Two of these hold down the battery in a rover's body; four a year.

The pack weighs 6 kg, is 156 mm wide and 115 mm high, and has a flat top and edges rounded to 4 mm. It stands on two 3 mm foam strips, each 146 × 25 mm and right below one of these parts, on a metal tray. Take the tray's top under the pack's centre as datum. The foam should end up squeezed by about a third, so that the pack can't rattle.

Tray and floor, together 3 mm thick, have 4.5 mm holes at ±92 mm across the pack. A driver reaches them only from below the vehicle, and nobody can hold a nut inside. On both sides there is free room up to 104 mm from the centre. Along the pack, keep within 40 mm, as a lifting strap lies alongside.

Bumps throw the pack upward with up to three times its weight; lips on the tray stop it lengthwise. The part must come off for a battery change.

A bent strap over the pack does the job with one blank and four bends. I use 1.5 mm 5052-H32 sheet, laser-cut 25 mm wide, because it folds on a 2 mm radius without cracking.

The underside of the top lies 117.1 mm above the tray. On loose foam the pack would stand at 118, so the hoop squeezes the foam by 0.9 mm. Inside it is 156.4 mm wide, which leaves 0.2 mm on each side.

Each foot has a 5.4 mm hole at ±92 mm for a pressed-in M4 clinch nut, so the screws go in from below and nobody holds a nut.

In a 3 g bump each leg pulls 6 × 9.81 × 3 / 4 = 44 N, 13 mm from its screw. The squeezed foam adds half a strip's push: 146 × 25 × 0.015 / 2 = 27 N with a soft grade that gives 0.015 MPa at this squeeze. Across the nut's hole, where 19.6 mm of width remains, the two make 71 × 13 / (19.6 × 1.5² / 6) = 126 MPa, about four fifths of the sheet's yield strength of 160 MPa. Foam that pushes with more than 0.025 MPa would let a bump bend the feet for good, so the strips must be of the soft grade.

The model, in build123d:

```python
"""Battery hoop."""

import math
from collections import namedtuple
from build123d import *

Z = Vector(0, 0, 1)
ON = (Align.CENTER, Align.CENTER, Align.MIN)
SIDES = (-1, 1)
PITCH = {2: 0.4, 2.5: 0.45, 3: 0.5, 4: 0.7, 5: 0.8, 6: 1, 6.35: 1.27, 8: 1.25, 16: 1.5, 22: 1, 24: 1.5, 33: 1}
Drilling = namedtuple("Drilling", "at way d depth tapped blind sink", defaults=[0])


def polar(r, angle, centre=(0, 0)):
    return centre[0] + r * math.cos(math.radians(angle)), centre[1] + r * math.sin(math.radians(angle))


def holes(spots, z, way, d, depth, tapped=False, blind=False):
    """Holes that enter at height z (or at their own third coordinate) and run along way."""
    return [Drilling(Vector(*spot, z) if len(spot) == 2 else Vector(*spot), way, d, depth, tapped, blind) for spot in spots]


BELLY_Z = 222
TUB_T = 1.5
FLOOR_Z = BELLY_Z + TUB_T
TUB_BEND = 2
BATTERY = (156, 260, 115)
TRAY_T = 1.5
MAT_T = 3
HOOP_W = 25
BATTERY_Z = FLOOR_Z + TRAY_T + MAT_T - 0.9  # each hoop squeezes a foam mat under the pack
HOOP_SCREWS_X = [s * (BATTERY[0] / 2 + 14) for s in SIDES]
HOOP_LEG = BATTERY_Z + BATTERY[2] - FLOOR_Z - 2 * TRAY_T - 2 * TUB_BEND
HOOP_PATH = [18, (TUB_BEND, 90), HOOP_LEG, (TUB_BEND, -90), BATTERY[0] + 0.4 - 2 * TUB_BEND, (TUB_BEND, -90), HOOP_LEG, (TUB_BEND, 90), 18]
HOOP_STRIP = (HOOP_PATH, TRAY_T, (-HOOP_PATH[4] / 2 - 2 * TUB_BEND - TRAY_T - HOOP_PATH[0], TRAY_T / 2), 0, Plane.XZ)
CLINCH_HOLE = 5.4
HOOP_HOLES = holes([(x, 0) for x in HOOP_SCREWS_X], 0, Z, CLINCH_HOLE, TRAY_T)


def facing(at, way, across=None):
    """A place whose z points along way, and whose x along across."""
    return Plane(origin=at, z_dir=way, x_dir=across).location


def rod(at, way, d, length, mode=Mode.ADD):
    with Locations(facing(at, way)):
        Cylinder(d / 2, length, align=ON, mode=mode)


def drill(drillings):
    """Plain and tapped holes; a blind thread is drilled three pitches deeper."""
    for h in drillings:
        rod(h.at, h.way, h.d, h.depth, Mode.SUBTRACT)
        if h.sink:
            with Locations(facing(h.at, h.way)):
                Cone(h.sink / 2, h.d / 2, (h.sink - h.d) / 2, align=ON, mode=Mode.SUBTRACT)
        if h.tapped and h.blind:
            core, deep = h.d - PITCH[h.d], h.depth + 3 * PITCH[h.d]
            rod(h.at, h.way, core, deep, Mode.SUBTRACT)
            with Locations(facing(h.at + h.way * deep, h.way)):
                Cone(core / 2, 0, 0.3 * core, align=ON, mode=Mode.SUBTRACT)


def strip_marks(path, t, start, heading):
    """Points and headings on the middle line of a bent strip, leg by leg."""
    at, marks = start, []
    for leg in path:
        if isinstance(leg, tuple):
            hand = math.copysign(90, leg[1])
            centre = polar(leg[0] + t / 2, heading + hand, at)
            marks.append([(polar(leg[0] + t / 2, heading - hand + f * leg[1], centre), heading + f * leg[1]) for f in (0, 0.5, 1)])
        else:
            marks.append([(at, heading), (polar(leg, heading, at), heading)])
        at, heading = marks[-1][-1]
    return marks


def strip(path, t, start, heading, plane):
    marks = strip_marks(path, t, start, heading)
    with BuildSketch(plane) as sketch:
        with BuildLine():
            for mark in marks:
                for s in SIDES:
                    (Line if len(mark) == 2 else ThreePointArc)(*[polar(t / 2, a + s * 90, p) for p, a in mark])
            for p, a in (marks[0][0], marks[-1][-1]):
                Line(polar(t / 2, a - 90, p), polar(t / 2, a + 90, p))
        make_face()
    return sketch.sketch


with BuildPart() as hoop:
    extrude(strip(*HOOP_STRIP), HOOP_W / 2, both=True)
    drill(HOOP_HOLES)

result = hoop.part
```
